Each wheel drive of a small outdoor robot hangs on a frame rail by four M8 screws, which pass sideways through the rail at mid height, at least 27 mm apart. The rail is a welded 6061 aluminium box, 25 mm wide and 40 high with 2.5 mm walls, and each screw, tightened to about 8 kN, would draw those walls together and work loose, so a part is needed inside the rail round every screw to carry the clamping force from one outer face to the other. It stays in the rail for life, outdoors, and 800 are needed a year.

The part is a strut in compression, so a plain tube does it. I saw it from 6061 tube: the same alloy as the rail, so that it can be welded in at both ends and ground flush.

The length is the rail's full width, 25 mm, so whatever the screw clamps against either face bears on the sleeve as well as on the walls. The bore is 9 mm, the normal clearance for M8. With 14 mm outside, the section is π/4 × (14² − 9²) = 90 mm², and 8 kN presses it with 89 MPa. That matters because welding softens 6061 to a yield of about 110 MPa. The 2.5 mm wall also matches the rail's, so both heat alike under the torch.

CAD program (CadQuery, mm):

```python
"""Short sleeve. Welded into a rail, it keeps a screw from crushing the tube."""

import cadquery as cq

CLEAR = {2.5: 2.9, 3: 3.4, 4: 4.5, 5: 5.5, 6: 6.6, 8: 9}  # clearance holes

RAIL_WIDE = 25
SLEEVE_D = 14
long = RAIL_WIDE
outer = SLEEVE_D
inner = CLEAR[8]

result = cq.Workplane("XY").circle(outer / 2).circle(inner / 2).extrude(long)
```
